- 400 a year, for the base joint of a welding robot.
- The gear takes the motor's turn to the input of a hollow reducer, and cables run up through its middle.
- Datum: the reducer's axis and its input face.
- Reducer input: a spigot 64 mm across and 6 mm high, a face 92 mm across, and six M5 threads on an 80 mm circle.
- Motor pinion: module 2, 22 teeth, 20° pressure angle, 100 mm from the axis. Its teeth run from 2 mm below the input face to 18 mm above it.
- Total play at the pitch line: 0.1 mm, shared equally by both gears.
- Peak torque on this gear 44 N m, in both directions; speed up to 890 rpm.
- It runs in grease, in a room 216 mm across that ends 29 mm above the input face.

A 100 mm centre distance with a 22-tooth pinion of module 2 leaves 78 teeth. The peak tooth force is 44 / 0.078 = 560 N. On a 16 mm face that is about 40 MPa at the root, so the size is easy on strength. The teeth are for wear, and I hob them in 16MnCr5, case-harden the gear and grind the bore. Each tooth is thinned by 0.05 mm for its half of the play.

The 16 mm face sits inside the pinion's 20 mm, with 2 mm over at each end. The 64 mm bore centres the gear on the reducer's spigot and keeps the middle open for cables.

Inside 132 mm the web is only 10 mm thick. The heads of the six M5 screws, 5 mm high, lie in that recess, 1 mm below the gear's face. A rim 9.5 mm thick remains under the teeth.

CAD program (CadQuery, mm):

```python
"""Centre gear."""

import math
import cadquery as cq

CLEARANCE = {5: 5.5}
LEAD_IN = 0.5  # chamfer at the mouth of a seat and the end of a spigot
R1_GEAR_SPIGOT = 64

MODULE, TEETH, WIDTH = 2, 78, 16
BACKLASH = 0.025  # of the module, off each tooth
RADIUS = MODULE * TEETH / 2
TIP = RADIUS + MODULE
CENTRE_GEAR_WEB, CENTRE_GEAR_RIM = 10, 132


def polar(radius, angle):
    return radius * math.cos(math.radians(angle)), radius * math.sin(math.radians(angle))


def involute_teeth():
    """Corners of a 20 degree spur gear's outline, with a tooth on +x: four on each flank."""
    base = RADIUS * math.cos(math.radians(20))

    def half_tooth(radius):
        pressure = math.acos(min(base / radius, 1))
        involute = math.tan(pressure) - pressure
        return math.degrees((math.pi / 2 - BACKLASH) / TEETH + math.tan(math.radians(20)) - math.radians(20) - involute)

    root = RADIUS - 1.25 * MODULE
    start = max(base, root + 0.25 * MODULE)
    return [(radius, half_tooth(radius)) for radius in (root, start, (start + TIP) / 2, TIP)]


def spur_teeth():
    flank = involute_teeth()
    step = 360 / TEETH
    wheel = cq.Workplane("XY")
    for k in range(TEETH):
        rising, falling = ([polar(radius, k * step + side * angle) for radius, angle in flank] for side in (-1, 1))
        wheel = wheel.lineTo(*rising[0]) if k else wheel.moveTo(*rising[0])
        wheel = (
            wheel.lineTo(*rising[1])
            .threePointArc(rising[2], rising[3])
            .lineTo(*falling[3])
            .threePointArc(falling[2], falling[1])
            .lineTo(*falling[0])
        )
    return wheel.close().extrude(WIDTH)


# The chamfer of the tips runs on past them, so that the teeth alone set the outside
bore, rim, outside = R1_GEAR_SPIGOT / 2, CENTRE_GEAR_RIM / 2, TIP + MODULE
CENTRE_GEAR_SECTION = [
    (bore, LEAD_IN),
    (bore + LEAD_IN, 0),
    (outside, 0),
    (outside, WIDTH - LEAD_IN - MODULE),
    (TIP - LEAD_IN, WIDTH),
    (rim, WIDTH),
    (rim, CENTRE_GEAR_WEB + LEAD_IN),
    (rim - LEAD_IN, CENTRE_GEAR_WEB),
    (bore, CENTRE_GEAR_WEB),
]

blank = cq.Workplane("XZ").polyline(CENTRE_GEAR_SECTION).close().revolve(360, (0, 0, 0), (0, 1, 0))
bolt_holes = cq.Workplane("XY").polarArray(80 / 2, 0, 360, 6).circle(CLEARANCE[5] / 2).extrude(CENTRE_GEAR_WEB)

result = blank.intersect(spur_teeth()).cut(bolt_holes)
```
